We need the spindle of a hand clamp: it turns in a fixed nut and pushes a swivelling pad against the work. Take all lengths back from the pad's pressing face.

Pad: its socket is 10.2 mm in bore with a 118° conical floor whose apex lies 2.2 mm back. Its rim, 11 mm back, closes to 8.6 mm after fitting. The pad must tilt 10° each way.

Nut: Tr 14 x 3, right hand, 11 mm bore. With the jaws shut it runs from 116.5 to 146.5 mm, and full thread should fill it. The spindle enters from the far side, pad end first.

Handle: a 6 mm sliding rod with 8.5 mm knobs, crossing the spindle's axis at least 12 mm beyond the nut when shut.

Thrust is 5.07 kN in normal use and 10.2 kN at worst, with 14.6 N m from the handle. Outdoor use, oiled. Yearly need: 2,000.

Thrust makes this a long, thin column: with the jaws shut, 108 mm stands free beyond the nut. The thread's 10.5 mm core buckles at about 25 kN even with its end free to move, well above 10.2 kN.

I turn it from C45 bar. The pad end is a 10 mm ball, which passes the nut's 11 mm bore and sits on the socket's cone. Behind it a 7 mm neck leaves room inside the 8.6 mm rim for 10° of tilt. The neck is the smallest section in thrust: 10,200 N / 38.5 mm² = 265 MPa, which C45 bears.

Full thread starts 147 mm back, half a millimetre outside the nut when shut, and fades over two turns into a plain 12.3 mm head. A 6.5 mm cross hole lets the 6 mm rod slide but stops its knobs. It lies 162 mm back, 15.5 mm beyond the nut. The finish is black oxide and oil.

CAD program (CadQuery, mm):

```python
"""Screw: z runs from the end of its head toward the pad, whose pressing face lies at z = 174."""

from math import atan, cos, degrees, radians, tan
import cadquery as cq

THREAD_D, PITCH, THREAD_ANGLE, GROOVE_H = 14, 3, 30, 2
ROOT_D, ROOT_W = 10.5, 1.05
HEAD_D, HEAD_L, HEAD_CHAMFER, RUN_OUT = 12.3, 21, 1, 2 * PITCH
CROSS_D, CROSS_AT = 6.5, 12
SHANK_L, SHANK_END_D, SHANK_CHAMFER = 161, 10.2, 1
BALL_D, BALL_AT, STEM_D = 10, 166, 7


def groove_turn(root, fall=0):
    """One turn of the screw's groove, whose floor starts at the radius root and sinks by fall."""
    mouth = ROOT_W / 2 + GROOVE_H * tan(radians(THREAD_ANGLE / 2))
    # The helix's height is measured along the cone's side; an angle of 360 makes a cylindrical helix
    slope = atan(fall / PITCH)
    helix = cq.Wire.makeHelix(PITCH, PITCH / cos(slope), root, angle=-degrees(slope) if fall else 360)
    return (
        cq.Workplane("XZ")
        .polyline([(root, -ROOT_W / 2), (root + GROOVE_H, -mouth), (root + GROOVE_H, mouth), (root, ROOT_W / 2)])
        .close()
        .sweep(helix, isFrenet=True)
    )


# Plain head, shank, and a ball that passes through the nut
screw = (
    cq.Workplane("XZ")
    .polyline([(0, 0), (HEAD_D / 2 - HEAD_CHAMFER, 0), (HEAD_D / 2, HEAD_CHAMFER), (HEAD_D / 2, HEAD_L),
               (THREAD_D / 2, HEAD_L + RUN_OUT), (THREAD_D / 2, SHANK_L - SHANK_CHAMFER),
               (SHANK_END_D / 2, SHANK_L), (STEM_D / 2, SHANK_L), (STEM_D / 2, BALL_AT), (0, BALL_AT)])
    .close()
    .revolve(360, (0, 0, 0), (0, 1, 0))
    .union(cq.Workplane(origin=(0, 0, BALL_AT)).sphere(BALL_D / 2))
    .cut(cq.Workplane("XZ").center(0, CROSS_AT).circle(CROSS_D / 2).extrude(HEAD_D, both=True))
)

# The thread's groove, which fades into the head over two turns
fall = (HEAD_D - ROOT_D) / 4
for turn in range(2):
    screw = screw.cut(groove_turn(HEAD_D / 2 - turn * fall, fall).translate((0, 0, HEAD_L + turn * PITCH)))
groove = groove_turn(ROOT_D / 2).val()
turns = [groove.translate(cq.Vector(0, 0, z)) for z in range(HEAD_L + RUN_OUT, SHANK_L + 1, PITCH)]
screw = screw.cut(cq.Workplane().newObject(turns))

result = screw
```
